A motor's cast terminal box needs a lid that the installer can take off and refit without spoiling the seal. The box's rim measures 170 × 168 mm, with M5 threads near its corners, 154 × 152 mm apart about the centre. It is 4.5 mm wide, but 8 mm along one of its 168 mm sides, and each thread stands in a corner pillar that reaches 15.5 mm in from both sides and is rounded to 7.5 mm. The box is powder coated, but its rim is masked and bare round the threads. Between rim and lid lies a foam gasket, 3 mm thick when free, which seals best at 2 mm and has 8.5 mm holes round the screws. The lid must be earthed through the box. Water jets and dust reach it from all sides; 1,500 a year are needed.

The gasket must end at 2 mm however hard the screws are driven. Four stops, 2 mm high and up to 8.5 mm across, therefore stand round the screw holes and pass through the gasket to the box. Metal meets metal there, which also earths the lid, so the stops are kept free of powder coat.

Stops and a stiff rim are easy to cast. A356 in a gravity die gives them without machining, and only the four 5.5 mm holes are drilled.

The lid is 174 × 172 mm, 2 mm past the rim on each side, so it covers the gasket's edge. It is 6 mm high at the border and hollowed to 3.5 mm inside, which saves metal where there is no seal to press.

The model, in build123d:

```python
"""Box lid."""

import math
from collections import namedtuple
from build123d import *

DRAFT_OUT = 2
DRAFT_IN = 3
CAST_R = 2
BOX_W = 168
BOX_WALL = 4.5
BOX_FRONT_WALL = 8
BOX_L, BOX_CORNER_R = 170, 5
LID_GASKET = (3, 2)
LID_STOP_D = 8.5
PILLAR_R = 7.5
LID_LAP, LID_H, LID_T, LID_INSET = 2, 6, 3.5, 8
PITCH = {3: 0.5, 4: 0.7, 5: 0.8, 6: 1, 8: 1.25, 12: 1.75, 16: 1.5, 32: 1.5}
CLEAR = {3: 3.4, 4: 4.5, 5: 5.5, 6: 6.6, 8: 9}
CUT = Mode.SUBTRACT


def tan(degrees):
    return math.tan(math.radians(degrees))


def corners(a, b, x=0, y=0):
    return [(x + i * a / 2, y + j * b / 2) for i in (-1, 1) for j in (-1, 1)]


def both_ways(v, mid=0):
    return mid - v, mid + v


def polygon(points, mode=Mode.ADD):
    points = list(points)
    turning = sum(a[0] * b[1] - a[1] * b[0] for a, b in zip(points, points[1:] + points[:1]))
    Polygon(*(points if turning > 0 else points[::-1]), align=None, mode=mode)


def drafted(sketch, z, draft, mode=Mode.ADD):
    """The sketch at z[0], drawn to z[1] with its walls leaning in."""
    with BuildPart(mode=Mode.PRIVATE) as body:
        extrude(sketch, amount=abs(z[1] - z[0]), taper=draft)
        if z[1] < z[0]:
            mirror(about=Plane.XY, mode=Mode.REPLACE)
    with Locations((0, 0, z[0])):
        add(body.part, mode=mode)


def spin(profile, mode=Mode.ADD, rounded=()):
    """rounded: the numbers of the corners that get the foundry's radius."""
    with BuildSketch(Plane.XZ) as section:
        polygon(profile)
        for k in rounded:
            fillet(section.vertices().sort_by_distance(profile[k])[0], CAST_R)
    revolve(section.sketch, Axis.Z, mode=mode)


Holes = namedtuple("Holes", "plane points kind d depth mouth", defaults=[0])


def drill_size(holes):
    """Diameter and full depth of the drill: a tap drill goes three pitches past the thread."""
    if holes.kind == "tap":
        return round(holes.d - PITCH[holes.d] + 0.01, 1), holes.depth + 3 * PITCH[holes.d]
    return holes.d, holes.depth


def bore_holes(*sets):
    for holes in sets:
        d, depth = drill_size(holes)
        r, point = holes.d / 2, 0 if holes.kind == "flat" else d / 2 / tan(59)
        mouth = [(holes.mouth / 2, 0), (r, r - holes.mouth / 2)] if holes.mouth else [(r, 0)]
        thread = [(r, -holes.depth), (d / 2, -holes.depth)] if holes.kind == "tap" else []
        with BuildPart(mode=Mode.PRIVATE) as tool:
            spin([(0, 0), *mouth, *thread, (d / 2, -depth), (0, -depth - point)])
        with Locations(*on(holes.plane, holes.points)):
            add(tool.part, mode=CUT)


def on(plane, points):
    return [plane.location * Pos(x, y) for x, y in points]


def facing_front(z):
    return Plane.XY.offset(z)


LID_SCREWS = corners(BOX_L - 2 * LID_INSET, BOX_W - 2 * LID_INSET)


def box_opening():
    """Inside the rim, between the four corner pillars."""
    with BuildSketch(mode=Mode.PRIVATE) as opening:
        with Locations(((BOX_WALL - BOX_FRONT_WALL) / 2, 0)):
            Rectangle(BOX_L - BOX_WALL - BOX_FRONT_WALL, BOX_W - 2 * BOX_WALL)
        with Locations(*corners(BOX_L, BOX_W)):
            RectangleRounded(2 * (LID_INSET + PILLAR_R), 2 * (LID_INSET + PILLAR_R), PILLAR_R, mode=CUT)
        offset(amount=-BOX_CORNER_R)
        offset(amount=BOX_CORNER_R)
    return opening.sketch


def box_room(z, depth):
    """The room inside the box or its lid, from the rim at z."""
    with BuildPart(mode=Mode.PRIVATE) as room:
        drafted(box_opening(), (z, z + depth), DRAFT_OUT)
        fillet(room.edges().filter_by_position(Axis.Z, *both_ways(0.1, z + depth)), CAST_R)
    return room.part


LID_HOLES = [Holes(facing_front(LID_H), LID_SCREWS, "drill", CLEAR[5], LID_H + LID_GASKET[1] + 1)]


def box_lid_casting():
    with BuildPart() as casting:
        with BuildSketch():
            RectangleRounded(BOX_L + 2 * LID_LAP, BOX_W + 2 * LID_LAP, 5)
        extrude(amount=LID_H, taper=DRAFT_IN)
        fillet(casting.edges().group_by(Axis.Z)[-1], 1.5)
        add(box_room(0, LID_H - LID_T), mode=CUT)
        with Locations(*LID_SCREWS):  # stops that set the gasket's squeeze and earth the lid
            Cone(LID_STOP_D / 2 - 0.2, LID_STOP_D / 2, LID_GASKET[1], align=(Align.CENTER, Align.CENTER, Align.MAX))
    return casting.part


with BuildPart() as lid:
    add(box_lid_casting())
    bore_holes(*LID_HOLES)

result = lid.part
```
